A MIG torch neck has a live copper tube in an insulating sleeve, 16 across, that needs armour against spatter, knocks and heat from the arc. The neck bends once by 22° on a centre-line radius of 80; distances count from the corner where its two straight axes cross. Toward the robot, a live ferrule ends at 66 and an insulating cap with an 18.2 bore reaches to 56, so the armour must start under the cap without touching the ferrule. Toward the arc, a nozzle seat with an 18 bore grips it from 31 to 43, and the live copper ends at 48. One is fitted per torch, 1,500 a year.

Armour that follows a bent tube is itself a bent tube. I choose 18 x 1 stainless steel 304: its 16 bore fits the sleeve, its outside fits cap and seat, and it stands heat and spatter without a coating that would burn off.

The ends are set by insulation. The jacket starts 62 before the corner, which puts 6 of it under the cap and leaves 4 to the ferrule. It ends 43 beyond the corner, flush with the end of the seat's grip, so 5 of sleeve can still stand between its edge and the end of the copper. The nozzle seat is crimped on there, and the straight beyond the bend is 43 − 80 x tan 11° = 27 long, enough for the full grip of 12. A thin wall could wrinkle in the bend, so the jacket is bent with the sleeved copper inside as its mandrel.

The model, in FreeCAD:

```python
"""Neck jacket. x runs toward the arc, with the corner at x = 388; the tube's start counts from x = 0, its end from the corner."""

import math
import FreeCAD as App
import Part
from FreeCAD import Vector


def sin(a):
    return math.sin(math.radians(a))


def cos(a):
    return math.cos(math.radians(a))


NECK_JACKET = (18, 1, 326, 43)  # d, wall, start, end
NECK_CORNER = 388
NECK_RADIUS = 80
NECK_BEND = 22
d, wall, start, end = NECK_JACKET

X = Vector(1, 0, 0)
Y = Vector(0, 1, 0)

# Length from the corner to either end of the bend
tangent = NECK_RADIUS * math.tan(math.radians(NECK_BEND / 2))
bend_start = NECK_CORNER - tangent
bend_centre = Vector(bend_start, 0, -NECK_RADIUS)

outer = Part.Face(Part.Wire(Part.makeCircle(d / 2, Vector(start, 0, 0), X)))
inner = Part.Face(Part.Wire(Part.makeCircle(d / 2 - wall, Vector(start, 0, 0), X)))
section = outer.cut(inner).Faces[0]
bend_section = section.translated(Vector(bend_start - start, 0, 0))
end_section = bend_section.rotated(bend_centre, Y, NECK_BEND)

straight = section.extrude(Vector(bend_start - start, 0, 0))
bend = bend_section.revolve(bend_centre, Y, NECK_BEND)
tail = end_section.extrude(Vector(cos(NECK_BEND), 0, -sin(NECK_BEND)) * (end - tangent))
neck = straight.multiFuse([bend, tail]).removeSplitter()

result = neck
Part.show(result)
```
